Operators will swap soldering cartridges from below, and each new tip must end up at the same height. Design the socket that receives them.

Datum: top face of the aluminium holder, on the axis of its 12.02 mm bore, which is 60 mm long. The holder has an M4 clamp screw from one side, 44 mm below the datum. It must bear on the cartridge itself.

The cartridge is 6 mm in diameter, with a ferrule 9 mm thick and 24 mm long. The tip belongs 107 mm below the datum, and lies 69 mm below the ferrule's upper end. The cartridge's tail ends 19 mm above the datum. It plugs into a connector with an M10 x 1 stud, 5 mm long, whose inner floor is 12 mm above its seat; leave 1 mm there.

The tip runs at 400 °C and is pressed upward with up to 29 N. 200 a year.

The height comes from a shoulder: 107 - 69 = 38 mm below the datum, where the 9.1 mm bore for the ferrule steps down to 6.1 mm. Every cartridge is pushed up to it.

The body is 11.96 mm in diameter and goes 62 mm down. A 14 mm collar rests on the holder and is 8 mm high, which puts the connector's seat where the tail keeps its 1 mm. The collar has the M10 x 1 thread.

A 4.5 mm hole in one wall lets the clamp screw through to the ferrule. The same screw keeps the socket from rising when the tip presses.

With the clamp screw alone, the socket misses the need for one height at every swap. While that screw is loose nothing holds the collar down, and a cartridge that is pushed up lifts the shoulder with it: by (4.5 - 4) / 2 = 0.25 mm while the screw's end is still in its hole, and freely once it is backed out of the wall. So the holder's designer is asked for an M3 x 5 set screw for the socket alone, in the holder's 5 mm wall, on the clamp screw's side and 15 mm below the datum. It is tightened on the body with the collar pressed down, and stays tight when cartridges are swapped. At 0.5 N m it presses with about 0.5 / (0.2 x 0.003) = 830 N, and with a friction of 0.15 at its end and at the wall opposite it holds 2 x 0.15 x 830 = 250 N, against the tip's 29 N.

The set screw's end bears in a flat seat, 4 mm wide and 0.5 mm deep. On the plain body it would raise a burr, which could jam in the bore's 0.06 mm of clearance when the socket is drawn out.

Stainless steel conducts about a tenth as well as aluminium, so it slows the heat on its way to the holder. The wall round the ferrule is 1.4 mm. The piece is turned from rod and drilled from both ends; the cross hole is drilled and the set screw's seat milled in one jig.

The part in OpenSCAD (millimetres):

```openscad
// Iron socket.

$fn = 96;
eps = 0.01;

CLEARANCE_M4 = 4.5;

IRON_HOLDER_Z = [-225, -165];
IRON_CLAMP_Z = -209;
SLEEVE_D = 6;
SOCKET_D = 12;
FERRULE_D = 9;
FERRULE_L = 24;

SOCKET_L = IRON_HOLDER_Z[1] - IRON_HOLDER_Z[0] + 2;
SOCKET_HEAD = 8;
CONNECTOR_M = 10;
CONNECTOR_STUD = 5;
SOCKET_SET_Z = -15;  // the holder's M3 set screw keeps the collar down
SET_SEAT_D = 4;
SET_SEAT_DEPTH = 0.5;

stop = FERRULE_L - SOCKET_L;  // every cartridge is pushed up to this shoulder

// Revolves corners [diameter, z] about z.
module turned(profile) {
    rotate_extrude()
        polygon([for (p = profile) [p[0] / 2, p[1]]]);
}

// A hole from the origin down along -z.
module hole(d, depth) {
    translate([0, 0, -depth])
        cylinder(d = d, h = depth + eps);
}

// A hole into the back of the socket, towards its axis.
module back_hole(z, d, depth) {
    translate([-SOCKET_D / 2, 0, z])
        rotate([0, -90, 0])
            hole(d, depth);
}

difference() {
    turned([
        [FERRULE_D + 0.1, -SOCKET_L],
        [SOCKET_D - 1, -SOCKET_L],
        [SOCKET_D - 0.04, 0.5 - SOCKET_L],
        [SOCKET_D - 0.04, 0],
        [13, 0],
        [14, 0.5],
        [14, SOCKET_HEAD],
        [SLEEVE_D + 0.1, SOCKET_HEAD],
        [SLEEVE_D + 0.1, stop],
        [FERRULE_D + 0.1, stop]
    ]);

    translate([0, 0, SOCKET_HEAD]) {
        hole(CONNECTOR_M, CONNECTOR_STUD + 1);  // M10 x 1
        hole(CONNECTOR_M - 1, SOCKET_HEAD);
    }
    back_hole(IRON_CLAMP_Z - IRON_HOLDER_Z[1], CLEARANCE_M4, SOCKET_D / 2);
    back_hole(SOCKET_SET_Z, SET_SEAT_D, SET_SEAT_DEPTH);  // the set screw's burr stays below the surface
}
```
